If the limit switches fail, a carriage runs into the end of its travel. Design the soft stop; two per module, 2,000 a year. It mounts on a flat metal face with a 23 mm bore, by two M3 threads 16.5 mm either side of the bore's axis, level with it. A 16 mm ball screw turns through the middle and must not be touched. At one end of the travel the stop is met by six M5 screw heads, 8.5 mm across on a 38 mm circle. At the other it is met by the carriage's flat end, and there a grease nipple passes underneath, its top 16.2 mm below the axis. The carriage can arrive at 500 mm/s with 30 kg on it, and the motor can press with 1,040 N. Metal must not meet the stop's own fixings. Grease and dust are present.

It has to be soft, stand grease and survive steel screw heads, so I choose polyurethane (TPU) of about 90 Shore A. A mould is hard to justify for 2,000 simple rings, so they are turned from rod, then drilled and given flats.

The ring is 44 mm across, which brings it under the M5 heads, and 20 mm thick. An 18 mm bore leaves 1 mm all round the screw. A 22.7 mm spigot drops into the 23 mm bore with some play, and the two screws do the holding. On so soft a ring they can only be made snug, so threadlocker keeps them from working loose.

The screws sit in counterbores 14 mm deep on 6 mm of material. An M3 head is 3 mm high, so the ring can be squeezed by 11 mm before anything touches metal. That is enough for a crash at full speed. The loaded carriage brings about 4 J, the spinning screw and motor 3 J, and the motor's push over 11 mm another 11 J: 18 J in all. The M5 heads bear on only some 200 mm² of the ring, which I estimate takes up about 30 J in that distance. A ring 14 mm thick could give only 5 mm and take up about 9 J of the 12 J that arrive over that distance, so the M5 heads would strike the M3 heads. Flats 30 mm apart, top and bottom, let the nipple pass with 1.2 mm to spare and make the part the same either way up.

CAD program (CadQuery, mm):

```python
"""Bumper. It mounts on the face z = 0, with the bore along z; x is upright when it is fitted."""

import cadquery as cq

CLEAR = {3: 3.4, 4: 4.5, 5: 5.5, 6: 6.6}
SPOT = {3: 6, 4: 8, 6: 11}  # counterbores for cap screws
LEAD_IN = 0.5  # chamfer on bores and spigots
ABUTMENT_D = 23  # the bore in the mounting face
BUMPER_D, BUMPER_L, BUMPER_BORE, BUMPER_EDGE, BUMPER_Y = 44, 20, 18, 1, 16.5  # long enough to give 11 before metal meets the M3 heads
BUMPER_FLATS = 30  # up and down; the grease nipple passes under the lower one
BUMPER_SPIGOT = 2
BUMPER_PLAY = 0.3
BUMPER_GRIP = 6
BUMPER_HOLES = [(0, side * BUMPER_Y) for side in (-1, 1)]


spigot = (
    cq.Workplane("XY")
    .circle((ABUTMENT_D - BUMPER_PLAY) / 2)
    .extrude(-BUMPER_SPIGOT)
    .faces("<Z")
    .edges()
    .chamfer(LEAD_IN)
)

bumper = (
    cq.Workplane("XY")
    .circle(BUMPER_D / 2)
    .extrude(BUMPER_L)
    .faces(">Z")
    .edges()
    .chamfer(BUMPER_EDGE)
    .union(spigot)
    .intersect(cq.Workplane("XY").box(BUMPER_FLATS, 2 * BUMPER_D, 4 * BUMPER_L))
    .faces(">Z")
    .workplane(origin=(0, 0, BUMPER_L))
    .hole(BUMPER_BORE)
    .pushPoints(BUMPER_HOLES)
    .cboreHole(CLEAR[3], SPOT[3], BUMPER_L - BUMPER_GRIP)
)

result = bumper
```
